A driving camera looks out of the upright end face of a vehicle's drive cover. The face is 2 mm aluminium, about 260 mm wide and 97 mm high, with a 70 x 40 mm window in its middle. From that middle, M4 threads lie at (±116, ±34) mm. The camera is 58 mm wide, 56 mm high and weighs 170 g. It has two M4 threads in its back, 38 mm apart, and its lead leaves between them; its axis must sit 3 mm above the window's middle. Design what carries it and closes the window, so that the camera can be taken off from outside. Rain, mud and vibration; 200 a year.

The camera's threads are in its back, so it can't be screwed on from outside. I fix it to a plate on the bench and screw the plate to the face from the front. Its screw heads, at ±19 mm, then lie inside the 70 x 40 mm window, and the plate still sits flat.

170 g asks little, so the plate is 2 mm 5052 aluminium, laser-cut and flat. It is 250 x 88 mm with 4 mm corners. That puts the centres of the four outer holes 9 to 10 mm from its edges and stays inside the face all round. It also laps the window by 24 mm above and below, which keeps out splash. The holes are 4.5 mm, and a 14 mm hole between the camera's screws passes the lead. All edges are broken, since hands hold it during service.

CAD program (build123d, mm):

```python
"""Camera plate."""

from build123d import *

CLEAR = {3: 3.4, 4: 4.5, 5: 5.5, 6: 6.6, 8: 9, 10: 11, 12: 13.5, 16: 17.5}


def four(x, y):
    return [(-x, -y), (x, -y), (x, y), (-x, y)]


POD_T = 2
CAMERA_Z = 52
CAMERA_FEET = 19
FACE_PLATE = (250, 88)
FACE_Z = 49
FACE_SCREWS = four(116, 34)

with BuildPart() as plate:
    with BuildSketch():
        RectangleRounded(*FACE_PLATE, 4)
        with Locations(*FACE_SCREWS, *[(x, CAMERA_Z - FACE_Z) for x in (-CAMERA_FEET, CAMERA_FEET)]):
            Circle(CLEAR[4] / 2, mode=Mode.SUBTRACT)
        with Locations((0, CAMERA_Z - FACE_Z)):
            Circle(14 / 2, mode=Mode.SUBTRACT)
    extrude(amount=POD_T)

result = plate.part
```
